In a small outdoor servo this part takes torque from the last pinion and turns the horn, with up to 1.96 N m and a 98 N side force at the horn. Heights count from the case's underside along its axis: ball bearings of 6 mm bore lie at z = 10.9 to 13.4 and 22.1 to 24.6, a rubber shaft seal runs at z = 25.45, and the horn, with a 25-tooth spline 5.9 mm across and an M3 screw, sits between 26.5 and 30.6. The pinion (11 teeth, module 0.4, 20 degrees, shift +0.4) stands 9.8 mm away from z = 13.75 to 18.45, and on its axis a 12.66 mm wheel turns from 18.45 to 20.65; at the lower end a magnet holder needs a 3.2 mm bore, 3.5 mm deep. The ratio is 38:11, backlash in the mesh 0.016 mm, and 1,500 are needed each year.

Wheel, shaft and spline are one piece, which saves a joint that would have to carry the full 1.96 N m. It is turned from 16MnCr5 bar, hobbed, case-hardened, ground on the journals and nickel-plated against rain.

The wheel has 38 teeth with a shift of -0.4, which keeps the centre distance at 9.8 mm. Its 4.5 mm face holds flank pressure near 1,950 MPa at 1.96 N m. Above it the shaft is 6.5 mm thick, which passes the neighbouring wheel with 0.22 mm.

The lower journal is 6.005 mm and holds its bearing ring. The upper one is 5.995 mm, so the cover comes off with its bearing. At the spline's 5.25 mm root, round the M3 thread's 3 mm, torsion is about 77 MPa. The spline gaps run out on ramps, and a short cone leads seal and bearing from 5.9 mm onto the journal.

The model, in CadQuery:

```python
"""Output gear. Wheel, shaft and spline in one piece."""

from math import acos, cos, degrees, pi, radians, sin, tan
import cadquery as cq


def polar(centre, radius, angle):
    return (centre[0] + radius * cos(radians(angle)), centre[1] + radius * sin(radians(angle)))


TOP = 24.3
SMALL_LEAD_IN = 0.05
BOSS_TOP = TOP + 2
STAGES = {1: (0.3, 8, 31, 0.5), 2: (0.3, 9, 33, 0.45), 3: (0.3, 10, 41, 0.4), 4: (0.4, 11, 38, 0.4)}
PRESSURE_ANGLE, BACKLASH, PINION_THINNING = 20, {1: 0.04, 2: 0.03, 3: 0.02, 4: 0.016}, 0.008  # the wheel takes the rest of a mesh's backlash
WHEEL_D = {k: m * (large + 2 - 2 * shift) for k, (m, _, large, shift) in STAGES.items()}
WHEEL_Z = {1: (17.25, 18.25), 2: (20.85, 22.05), 3: (18.45, 20.65), 4: (13.75, 18.25)}
END_PLAY = 0.05
TIP_CHAMFER = 0.15
SLIP = 0.005
PIT = 13.4
SPLINE_TEETH, SPLINE_D, SPLINE_ROOT_D, SPLINE_TOP, SPLINE_CHAMFER = 25, 5.9, 5.25, 30.6, 0.4
HORN_THREAD_D, HORN_PITCH, HORN_THREAD_DEPTH, HORN_DRILL_DEPTH = 3, 0.5, 5.2, 6.2
JOURNAL_TOP, CONE_TOP = BOSS_TOP - 0.5, BOSS_TOP - 0.1
OUTPUT_BEARING = (6, 10, 2.5, 1.2, 11)
BEARING_LEAD_IN = 0.3
BEARING_BORE, BEARING_D, BEARING_W = OUTPUT_BEARING[:3]
LOWER_JOURNAL_D = BEARING_BORE + SLIP
UPPER_JOURNAL_D = BEARING_BORE - SLIP
UPPER_BEARING_Z, SHAFT_D, HUB_D = 22.1, 6.5, 7
SHAFT_END, SHAFT_SHOULDER = PIT - BEARING_W, UPPER_BEARING_Z - END_PLAY
HOLDER_SEAT_D, HOLDER_SEAT_DEPTH = 3.2, 3.5


def drilled(d, depth, core_d=None, core_depth=None, lead_in=0.0, point=118):
    """A blind hole along +z from its mouth: lead-in, full diameter, core hole, drill point."""
    core_d, core_depth = core_d or d, core_depth or depth
    side = [(d / 2 + lead_in, 0), (d / 2, lead_in), (d / 2, depth), (core_d / 2, depth), (core_d / 2, core_depth)]
    return turned([(0, 0), *side, (0, core_depth + core_d / 2 / tan(radians(point / 2)))])


def turned(points):
    """The solid that a half section (radius, height) sweeps about z."""
    section = list(dict.fromkeys((round(r, 6), round(z, 6)) for r, z in points))
    return cq.Workplane("XZ").polyline(section).close().revolve(360, (0, 0, 0), (0, 1, 0))


def tooth_outline(module, teeth, shift, tip_d, thinning):
    """An involute spur gear with one tooth on +x."""
    pitch_r, tip_r, angle = module * teeth / 2, tip_d / 2, radians(PRESSURE_ANGLE)
    base_r, root_r = pitch_r * cos(angle), pitch_r - module * (1.25 - shift)
    thickness = module * (pi / 2 + 2 * shift * tan(angle)) - thinning

    def flank(r, side, tooth):
        roll = acos(min(1, base_r / r))
        half = thickness / (2 * pitch_r) + tan(angle) - angle - tan(roll) + roll
        return polar((0, 0), r, 360 * tooth / teeth + side * degrees(half))

    foot_r = max(base_r, root_r)
    radii = [foot_r + (tip_r - foot_r) * (k / 4) ** 1.5 for k in range(5)]
    outline = cq.Workplane("XY").moveTo(*flank(root_r, -1, 0))
    for k in range(teeth):
        rise = [flank(r, -1, k) for r in radii]
        fall = [flank(r, 1, k) for r in reversed(radii)]
        if foot_r > root_r:
            outline = outline.lineTo(*rise[0])
        outline = (
            outline.threePointArc(rise[1], rise[2])
            .threePointArc(rise[3], rise[4])
            .threePointArc(polar((0, 0), tip_r, 360 * k / teeth), fall[0])
            .threePointArc(fall[1], fall[2])
            .threePointArc(fall[3], fall[4])
        )
        if foot_r > root_r:
            outline = outline.lineTo(*flank(root_r, 1, k))
        outline = outline.threePointArc(polar((0, 0), root_r, 360 * (k + 0.5) / teeth), flank(root_r, -1, k + 1))
    return outline.close()


def wheel_outline(stage):
    module, _, teeth, shift = STAGES[stage]
    return tooth_outline(module, teeth, -shift, WHEEL_D[stage], BACKLASH[stage] - PINION_THINNING)


def prism(outline, z0, z1):
    return outline.extrude(z1 - z0).translate((0, 0, z0))


def spline_gap():
    """One gap on +x, with its ramp."""
    root, depth = SPLINE_ROOT_D / 2, (SPLINE_D - SPLINE_ROOT_D) / 2 + 0.03
    vee = (
        cq.Workplane("XY", origin=(0, 0, BOSS_TOP))
        .polyline([(root, 0), (root + depth, -depth), (root + depth, depth)])
        .close()
    )
    ramp = cq.Vector((UPPER_JOURNAL_D - SPLINE_ROOT_D) / 2, 0, JOURNAL_TOP - BOSS_TOP)
    run_out = cq.Solid.extrudeLinear(vee.val(), [], ramp)
    return vee.extrude(SPLINE_TOP - BOSS_TOP).union(cq.Workplane(obj=run_out))


lower, upper, spline = LOWER_JOURNAL_D / 2, UPPER_JOURNAL_D / 2, SPLINE_D / 2
gear = turned([(0, SHAFT_END), (lower - BEARING_LEAD_IN, SHAFT_END), (lower, SHAFT_END + BEARING_LEAD_IN), (lower, PIT), (HUB_D / 2, PIT), (HUB_D / 2, WHEEL_Z[4][0]),
               (SHAFT_D / 2, WHEEL_Z[4][0]), (SHAFT_D / 2, SHAFT_SHOULDER), (upper, SHAFT_SHOULDER), (upper, JOURNAL_TOP), (spline, CONE_TOP),
               (spline, SPLINE_TOP - SPLINE_CHAMFER), (spline - SPLINE_CHAMFER, SPLINE_TOP), (0, SPLINE_TOP)])
gap = spline_gap()
for k in range(SPLINE_TEETH):
    gear = gear.cut(gap.rotate((0, 0, 0), (0, 0, 1), 360 * k / SPLINE_TEETH))
gear = gear.union(prism(wheel_outline(4), *WHEEL_Z[4]))

horn_hole = drilled(HORN_THREAD_D, HORN_THREAD_DEPTH, HORN_THREAD_D - HORN_PITCH, HORN_DRILL_DEPTH, SMALL_LEAD_IN, 140)
gear = gear.cut(horn_hole.rotate((0, 0, 0), (1, 0, 0), 180).translate((0, 0, SPLINE_TOP)))
holder_seat = drilled(HOLDER_SEAT_D, HOLDER_SEAT_DEPTH, lead_in=TIP_CHAMFER, point=140)
gear = gear.cut(holder_seat.translate((0, 0, SHAFT_END)))

result = gear
```
